- A nylon prosthetic socket, 65 mm across at its flat lower end, is clamped down on a metal dome whose back is only 43 mm across, less a 24 mm recess; four 6.6 mm screw holes on a 24 mm square pass through the nylon over it. This part must keep the nylon from being crushed at the dome's edge.
- Datum: the dome's back, level with the socket's underside; down is positive.
- Dome: 43 mm body down to 10 mm, where a shoulder 46 mm across begins.
- In the dome, 5 mm down, sits a radial M5 set screw turned by a 2.5 mm hex key. It must stay in reach.
- Load: 20 kN of clamping, plus 125 N m of tipping at every toe-off.
- It shows between socket and dome, and meets sweat and water.
- 200 a year.

The task is to widen a seat. On the 43 mm back alone the nylon would see about 23.2 MPa from clamping and 20.4 from tipping, 43.6 in all, which is close to its strength. A ring out to the socket's full 65 mm brings the sum to about 12 MPa.

It is 10 mm high, so its top lies level with the dome's back while its foot stands on the shoulder. The bore is 43.06 mm, which leaves a film's room for retaining compound. Outside it flares from 47 mm at the foot to 65 mm on a 40 mm radius, which carries the socket's line down to the dome.

7075 bar is stiff enough and turns well. The 4 mm key hole is drilled while the ring is still a plain cylinder, so the drill doesn't wander on the flare. Then the flare is turned and the ring parted off. It is lacquered with its seats masked.

The part in OpenSCAD (millimetres):

```openscad
// Support ring. Origin at the middle of its foot, z up: its top, at z = 10, lies flush with the dome's back, and the two carry the socket's floor.

$fn = 192;

DOME_BODY_D = 43;  // above the rim, inside the support ring
LOCK_DROP = 5;
KEY_HOLE = 4;
RING_FOOT_D = 47;
RING_TOP_D = 65;
RING_H = 10;
RING_FLARE = 40;  // the flare is a radius
RING_EDGE = 0.3;
RING_PLAY = 0.06;  // on the dome's body, for retaining compound

bore = (DOME_BODY_D + RING_PLAY) / 2;
foot = [RING_FOOT_D / 2, 0];
top = [RING_TOP_D / 2, RING_H];

// points between a and b on a counterclockwise arc of radius r
function arc(a, b, r, n = 24) =
    let (
        d = b - a,
        l = norm(d),
        c = (a + b) / 2 + sqrt(r * r - l * l / 4) * [-d[1], d[0]] / l,
        start = atan2(a[1] - c[1], a[0] - c[0]),
        sweep = 2 * asin(l / 2 / r)
    )
    [for (i = [1 : n - 1]) c + r * [cos(start + sweep * i / n), sin(start + sweep * i / n)]];

module profile() {
    polygon(concat(
        [top, [bore, RING_H], [bore, RING_EDGE], [bore + RING_EDGE, 0], foot],
        arc(foot, top, RING_FLARE)
    ));
}

difference() {
    rotate_extrude() profile();
    translate([0, 0, RING_H - LOCK_DROP])
        rotate([0, -90, 0])
            cylinder(d = KEY_HOLE, h = RING_TOP_D);
}
```
